When staff release the height clamp of a medical stand, the mast may sink by up to 217 mm to the bottom of its column, and something there must end the travel softly. The mast's foot, a ring from 19 to 34.7 mm in diameter, has to come to rest 24 mm above the deck inside a 35 mm bore; an 18 mm gas spring body hangs through the foot and reaches to 14 mm above the deck at that moment. If the gas spring has lost its force, mast, head and arm press down with 155 N. We need 500 a year, for dry indoor use.

The gas spring's body must not strike the deck, so the foot has to land first and on something soft. A plain ring of EPDM rubber, cut from extruded tube, does this with no mould.

Its height is the required 24 mm. The 20 mm bore clears the 18 mm spring body, which dips 10 mm into the ring at the lowest position. The outside is 32 mm, which leaves 1.5 mm all round in the column for the rubber to bulge.

The ring's area is π/4 × (32² − 20²) = 490 mm², so 155 N presses with 0.32 MPa. Rubber of about 4 MPa stiffness then gives some 2 mm under the resting mast, well inside the 14 mm left under the spring body.

The ring does not catch a free fall. With a dead spring, 155 N over 217 mm bring 34 J; but the ring can give only some 9 mm. The room round spring body and 8 mm rod under the foot is then π/4 × (35² × 15 − 18² × 10 − 8² × 5) = 11 600 mm³, and the ring's 490 × 24 = 11 800 mm³ fill it. At 4 × 490 / 24 = 82 N/mm it has by then taken ½ × 82 × 9² = 3 J, or some 5 J as the rubber stiffens, and the mast lands hard. Staff must therefore hold the head while they release the clamp. The outer tube's designer is asked for a label that says so, 30 mm wide and 40 mm high, on the front of the tube just under the clamp's collar. It also tells them to take the patient's arm out first, which leaves the 105 N of mast and head to hold.
 The lower face is bonded to the deck, so the ring stays centred when the mast rises.

The part in CadQuery (millimetres):

```python
"""Buffer."""

import cadquery as cq

BUFFER_D, BUFFER_BORE, BUFFER_H = 32, 20, 24

result = cq.Workplane("XY").circle(BUFFER_D / 2).circle(BUFFER_BORE / 2).extrude(BUFFER_H)
```
